- Purpose: hold a crossed roller bearing in the tilting part of a robot wrist. The bearing's outer ring is split, and its halves must stay pressed together.
- Bearing: 80 mm outside; the outer ring's inner edge is at about 71. It stands nominally 0.2 mm proud of the housing face, which is the datum. That face is 105 mm across.
- A gear turns in front of it. Its hub and shim are up to 62 mm across, its web is 11.7 mm from the datum, and its teeth begin at 107 mm diameter.
- The web has eight 8 mm openings on a 92 mm circle, the only way in for screws and key.
- The load can push the halves apart with 4.4 kN.
- It runs in gear oil.
- 1,500 a year.

Everything here is flat, so the piece is a laser-cut washer from 4.76 mm mild steel sheet.

Its outside is 104 mm, clear of the gear teeth by 1.5. The hole is 72, so the ring covers 4 mm of the bearing's outer ring all round, yet stays 5 away from the turning shim.

The openings in the gear web decide the fixing: eight M4 screws on the same 92 mm circle, whose 7 mm heads pass the 8 mm holes. With heads 4 high the stack ends at 0.2 + 4.76 + 4 = 9 mm, under the web at 11.7.

The ring touches the proud bearing before it touches the housing, so the screws bend it slightly and it acts as a stiff spring. The clamping force is estimated at 14 kN, three times what the load can open; this is to be tested. If the bearing lay below the face, the ring would clamp nothing.

The part in CadQuery (millimetres):

```python
"""Cross ring. z points toward the gear. The housing face, the datum, lies at z = 52.3; the ring starts at 52.5, on the proud bearing."""

import cadquery as cq

CLEARANCE = 4.5
TILT_HUB = 52.5
GRIP = 4.76

result = (
    cq.Workplane("XY", origin=(0, 0, TILT_HUB))
    .circle(104 / 2)
    .circle(72 / 2)
    .extrude(GRIP)
    .faces(">Z")
    .workplane(origin=(0, 0, 0))
    .polarArray(92 / 2, 22.5, 360, 8)
    .hole(CLEARANCE)
)
```
